Your part carries a laser head up and down for focusing, 40 mm by hand. Datum: the focus screw's axis, and the floor inside a C-shaped bracket. Sizes in mm.

The bracket is 80 high inside. Its back is 6 behind the axis and its flanges reach 5.5 in front. Two upright 5 mm ground rods stand at x ±11.5. The screw is M6 × 1, threaded from 25 to 75 above the floor; a circlip 11 across hangs 1.1 below the upper flange. On top of that flange lies the screw's washer, and from 99 above the floor comes its knob, both 12 across. The flanges are the end stops.

The head bolts on through a U-shaped mount, 34 wide inside and 62 tall, whose base lies 11.8 in front of the axis. Its M3 screws enter from both sides, 36 and 56 above your underside and 9 in front of the axis.

The head weighs 0.4 kg, 34 ahead of the screw, and is shaken at 4 m/s². It must show no play. 2,000 a year, please.

The part needs a long guide inside the bracket and a tall face in front of it, which makes an L. I extrude that L in 6063, saw it, and face it to 33.95 mm to fit the mount.

The block is 40 mm high, so the 80 mm bracket gives exactly 40 mm of travel. The wall above it is 5.5 mm thick and passes 0.8 mm in front of the flanges and 0.3 mm in front of the washer and the knob.

One rod bore is 5.05 mm and locates; the other is 5.15 mm and forgives an error in the rods' spacing. Two M4 spring plungers press the bores onto the rods with 8.5 N each. They sit 16 mm up, below the middle, because the head's weight unloads the lower ends: 4 N × 34 mm / 40 mm = 3.4 N of the 10.2 N there.

The M6 thread is cut only from 24 to 34.5 mm. At the top of travel all of it is on the screw's thread, at the bottom about 9 mm. Above it a recess clears the circlip. Bores and thread are cut in one set-up, to stay parallel.

CAD program (build123d, mm):

```python
"""Slider."""

from build123d import *

TAP_RUN_OUT = 1.5
BRACKET_WALL = 2.5
BRACKET_HEIGHT = 85
ROD_PITCH = 23
FOCUS_DOWN = 6
FOCUS_UP = 34
SLIDER_WIDTH, SLIDER_BACK, SLIDER_WALL_AT, SLIDER_WALL, SLIDER_HEIGHT = 33.95, 5, 6.3, 5.5, 62
SLIDER_FRONT = SLIDER_WALL_AT + SLIDER_WALL
SLIDER_BLOCK = BRACKET_HEIGHT - 2 * BRACKET_WALL - FOCUS_DOWN - FOCUS_UP
SLIDER_BORES, SLIDER_NUT, SLIDER_RELIEF_D, SLIDER_RECESS = (5.05, 5.15), 16, 6.6, (11.6, 5.5)
PRELOAD_Z = 16
PRELOAD_BODY = (4, 9)
SIDE_SCREWS = (36, 56)
FOCUS_SCREW_D = 6
UP = (Align.CENTER, Align.CENTER, Align.MIN)
DOWN = (Align.CENTER, Align.CENTER, Align.MAX)


def rounded_outline(corners):
    """A closed outline through (x, y, corner radius)."""
    with BuildSketch() as sketch:
        with BuildLine():
            Polyline([c[:2] for c in corners], close=True)
        make_face()
        for x, y, radius in corners:
            if radius:
                fillet(sketch.vertices().sort_by_distance((x, y, 0))[0], radius)
    return sketch.sketch


def on(origin, z, x=(1, 0, 0)):
    """A place at origin, with the piece's z and x axes along these directions."""
    return Plane(origin, x_dir=x, z_dir=z).location


RODS = [(s * ROD_PITCH / 2, 0) for s in (-1, 1)]


def slider_section():
    """The origin is on the focus screw's axis, at the slider's underside. The tall wall passes in front of the bracket."""
    front = -SLIDER_FRONT
    return rounded_outline([(front, 0, 0.5), (SLIDER_BACK, 0, 0.5), (SLIDER_BACK, SLIDER_BLOCK, 0.5), (-SLIDER_WALL_AT, SLIDER_BLOCK, 0.5), (-SLIDER_WALL_AT, SLIDER_HEIGHT, 0.5), (front, SLIDER_HEIGHT, 0.5)])


SIDE_SCREW_Y, SIDE_TAP_DEPTH = -SLIDER_WALL_AT - SLIDER_WALL / 2, 6

with BuildPart() as slider:
    extrude(Plane.YZ * slider_section(), SLIDER_WIDTH / 2, both=True)
    for rod, bore in zip(RODS, SLIDER_BORES):
        with Locations(rod):
            Hole(bore / 2)
    with Locations([on((x, 0, PRELOAD_Z), (0, -1, 0)) for x, _ in RODS]):
        Cylinder(PRELOAD_BODY[0] / 2, SLIDER_FRONT, align=UP, mode=Mode.SUBTRACT)  # M4
    Hole(FOCUS_SCREW_D / 2)  # M6
    Cylinder(SLIDER_RELIEF_D / 2, SLIDER_BLOCK - SLIDER_NUT, align=UP, mode=Mode.SUBTRACT)
    with BuildSketch(Plane.XY.offset(SLIDER_BLOCK)):
        with Locations((0, SLIDER_BACK / 2)):
            SlotCenterToCenter(SLIDER_BACK, SLIDER_RECESS[0], rotation=90)
    extrude(amount=-SLIDER_RECESS[1], mode=Mode.SUBTRACT)  # room for the circlip and the screw's plain shank
    with Locations([on((s * SLIDER_WIDTH / 2, SIDE_SCREW_Y, z), (s, 0, 0), (0, 1, 0)) for s in (-1, 1) for z in SIDE_SCREWS]):
        Cylinder(3 / 2, SIDE_TAP_DEPTH, align=DOWN, mode=Mode.SUBTRACT)  # M3
        Cylinder(2.5 / 2, SIDE_TAP_DEPTH + TAP_RUN_OUT, align=DOWN, mode=Mode.SUBTRACT)

result = slider.part
```
